Design the pivot for one finger of a small two-finger gripper. Dimensions run down from the underside of the gripper's top plate.
- The plate is 1.5 mm thick with a reamed 3.5 mm hole, which fixes the pivot's position.
- The finger is 2 mm thick with a reamed 4.5 mm hole, and its upper face runs 10 mm below the plate.
- The finger's teeth mesh with a second finger 22 mm away, and the whole chain of fits may use up ±0.18 mm.
- The finger swings 40 degrees, many times in a lesson, without oil.
- Tooth and grip forces together push sideways on it with about 10 N.
- The finger must come off with a screwdriver, and the post must come off the plate the same way.
- A shelf 23.1 mm below the plate bars a screwdriver from beneath, so post and finger come out together, and the finger then comes off the post.
- We need 3,000 a year.

Three diameters on one axis make this a lathe part, and free-cutting brass C360 turns cleanly. It is nickel-plated; its dry wear against the finger is to be tested.

At the top a 3.46 mm spigot locates in the plate with 0.04 mm of play. It is 1.2 mm long, 0.3 mm less than the plate, so the screw clamps the plate and not the spigot. The body is 7 mm in diameter and 10 mm long. Its shoulder resists tilting: 10 N x 11 mm over a 3.5 mm radius asks only 31 N of clamping force.

The journal below is 4.44 mm in diameter, 0.06 mm under the finger's hole, and 2.2 mm long. A washer screwed against its foot therefore leaves the finger 0.2 mm of end play.

Both ends are tapped M2.5, 6.5 mm deep, on one through bore, so the same thread holds post and finger. Small chamfers lead into the two holes.

Midway along it the body has two flats, 5.5 mm across and 5 mm long, for the spanner of an M3 nut. If the post were round and smooth, only pliers could hold it, once it is off the plate, while the finger's screw is undone. The flats leave 1.5 mm of brass outside the thread and the shoulders at both ends whole. A driven tool mills them in the lathe.

The model, in build123d:

```python
"""Finger post. The finger's shoulder lies on z = 0; the journal points to -z, the spigot to +z."""

from build123d import *

PITCH = {1.6: 0.35, 2: 0.4, 2.5: 0.45, 3: 0.5, 4: 0.7}
FINGER_T = 2
POST_D, POST_L = 7, 10
JOURNAL_D, JOURNAL_PLAY, END_PLAY = 4.5, 0.06, 0.2  # the idle finger's bearing
SPIGOT_D, SPIGOT_PLAY, SPIGOT_L = 3.5, 0.04, 1.2  # places the post in the top plate, and so the centre distance of the teeth
POST_THREAD, POST_EDGE = 6.5, 0.2  # M2.5 from each end; lead-in
FLAT_AF, FLAT_L = 5.5, 5  # two flats for a spanner: across, along the post


def at(point, axis, x_dir=None):
    return Plane(point, x_dir=x_dir, z_dir=axis).location


journal, spigot = (JOURNAL_D - JOURNAL_PLAY) / 2, (SPIGOT_D - SPIGOT_PLAY) / 2
foot, top = -FINGER_T - END_PLAY, POST_L + SPIGOT_L
with BuildPart() as post:
    with BuildSketch(Plane.XZ):
        Polygon((0, foot), (journal - POST_EDGE, foot), (journal, foot + POST_EDGE), (journal, 0), (POST_D / 2, 0), (POST_D / 2, POST_L),
                (spigot, POST_L), (spigot, top - POST_EDGE), (spigot - POST_EDGE, top), (0, top), align=None)
    revolve(axis=Axis.Z)
    Hole((2.5 - PITCH[2.5]) / 2)
    with Locations(at((0, 0, top), (0, 0, 1)), at((0, 0, foot), (0, 0, -1))):  # M2.5
        Hole(2.5 / 2, POST_THREAD)
    with Locations((0, (FLAT_AF + POST_D) / 2, POST_L / 2), (0, -(FLAT_AF + POST_D) / 2, POST_L / 2)):  # spanner flats
        Box(POST_D, POST_D, FLAT_L, mode=Mode.SUBTRACT)

result = post.part
```
